The cable plug of a sensor unit must point along the unit or straight out from it, clicking into both positions. This part holds the plug and turns on the unit. Datum: the swivel axis, at the bearing face it turns against.

- Bearing: a 9.2 mm hole with a gland for a 9 x 1.5 mm O-ring in its first 2.1 mm. A 1 mm clip for an 8 mm groove sits 3.6 mm in.
- Four leads pass through, with a connector 5 x 2.6 mm already fitted.
- M12 plug at right angles to the axis: flange 15.7 x 15.2 mm and 1.5 mm thick, with a foot 12.6 x 12.1 mm and 2.5 mm deep, bonded.
- A flat wall runs 8.3 mm from the axis. In it, 7.75 mm from the face, is a sprung leaf in a 10 mm wide opening; its nub, 0.9 mm in radius and 1.2 mm to the side where the plug points when it lies along the unit, tops out 8 mm below the axis and can give 1 mm.
- Room: 17 mm from the bearing face. Inside the unit a screw sleeve stands 6.3 mm in from that face.
- 1,200 a year.

A hollow box on a hollow pivot lets the leads turn with the plug. It is moulded in PBT-GF30, with the mould parting through the spigot's axis. The parting line is lapped there, so no flash crosses the O-ring.

The box is 16 x 15.5 mm with 1.6 mm walls, open where the plug's foot goes in. The spigot is 9 mm across and 6 mm long. Its 6 mm bore passes the connector, whose diagonal is 5.6 mm, and still leaves 1 mm of wall under the clip's groove.

Two sides lie 8 mm from the axis and face the wall in turn. The corner between them is rounded to 7.9 mm so that it passes. The corners beside it are left square. One meets the wall 2° past 90° and acts as a stop; over the other lies the plug's flange, which meets the wall first, 3° past 0°, and is the stop there.

On the rounded corner sits a cam 6 mm wide and 8.7 mm in radius. It presses the nub down 0.6 mm on the way, and a ramp at each end lets it click back.

CAD program (CadQuery, mm):

```python
"""Connector elbow. The origin is on the swivel axis in the middle of the box, 7.75 mm from the bearing face.
The spigot points to -Y and the plug to +Z; at 0 degrees the wall lies toward +X."""

import math

import cadquery as cq

LEAD = 0.3  # chamfer at the spigot's tip
DRAFT, WALL, CORE_R, ROOT_R = 1, 1.6, 1, 0.5  # upright and floor corners of the hollows
BLOCK_R = 1
ELBOW_W = 16
ELBOW_L = 15.5
ELBOW_TOP = 6.5
SPIGOT_D = 9
SPIGOT_L = 6
SPIGOT_BORE = 6
CLIP_BORE = 8
CLIP_T = 1
CLIP_AT = 3.6
CAM_W, CAM_R, CAM_SPAN, CAM_RAMP = 6, 8.7, 74, 5.5  # the cam on the elbow's corner that the leaf's nub rides over, with its angles


def panel(width, length, r):
    return cq.Sketch().rect(width, length).vertices().fillet(r)


def drafted(outline, z0, z1):
    """An outline at z0, narrowing by the mould's draft toward z1."""
    return cq.Workplane("XY", origin=(0, 0, z0)).placeSketch(outline).extrude(z1 - z0, taper=DRAFT)


def elbow_corner(r):
    """What is taken off one corner so that it passes the wall; the two corners beside it stay square."""
    barrel = cq.Workplane("XZ").circle(r).extrude(ELBOW_L, both=True)
    return (
        cq.Workplane("XZ")
        .center(ELBOW_W / 2, -ELBOW_W / 2)
        .rect(ELBOW_W, ELBOW_W)
        .extrude(ELBOW_L, both=True)
        .cut(barrel)
    )


def elbow_room():
    x = ELBOW_W / 2
    outline = panel(ELBOW_W - 2 * WALL, ELBOW_L - 2 * WALL, CORE_R)
    return (
        drafted(outline, ELBOW_TOP, WALL - x)
        .edges("<Z")
        .fillet(ROOT_R)
        .cut(elbow_corner(x - WALL - 0.2))
    )


def polar(r, angle):
    return r * math.cos(math.radians(angle)), r * math.sin(math.radians(angle))


def elbow_cam():
    """The leaf's nub lies at one of its ramps at 0 degrees, and at the other at 90."""
    foot_r = ELBOW_W / 2 - 0.1
    return (
        cq.Workplane("XZ")
        .lineTo(*polar(foot_r, CAM_RAMP))
        .lineTo(CAM_R, 0)
        .threePointArc(polar(CAM_R, -CAM_SPAN / 2), polar(CAM_R, -CAM_SPAN))
        .lineTo(*polar(foot_r, -CAM_SPAN - CAM_RAMP))
        .close()
        .extrude(CAM_W / 2, both=True)
    )


x, y, spigot, groove = ELBOW_W / 2, ELBOW_L / 2, SPIGOT_D / 2, CLIP_BORE / 2
outline = panel(ELBOW_W, ELBOW_L, BLOCK_R)

# half section of the spigot, its tip toward -Y
spigot_body = (
    cq.Workplane("XY", origin=(0, -y, 0))
    .polyline([
        (0, 1),
        (spigot, 1),
        (spigot, -CLIP_AT),
        (groove, -CLIP_AT),
        (groove, -(CLIP_AT + CLIP_T + 0.05)),
        (spigot, -(CLIP_AT + CLIP_T + 0.05)),
        (spigot, -(SPIGOT_L - LEAD)),
        (spigot - LEAD, -SPIGOT_L),
        (0, -SPIGOT_L),
    ])
    .close()
    .revolve(360, (0, 0, 0), (0, 1, 0))
)

# the bore is widest at the spigot's tip
bore = cq.Solid.makeCone(
    SPIGOT_BORE / 2 + 0.05,
    SPIGOT_BORE / 2 - 0.05,
    SPIGOT_L + 2 * WALL,
    pnt=cq.Vector(0, -y - SPIGOT_L, 0),
    dir=cq.Vector(0, 1, 0),
)

result = (
    drafted(outline, 0, ELBOW_TOP)
    .union(drafted(outline, 0, -x))
    .cut(elbow_corner(x - 0.1))
    .union(elbow_cam())
    .union(spigot_body)
    .cut(elbow_room())
    .cut(cq.Workplane(obj=bore))
)
```
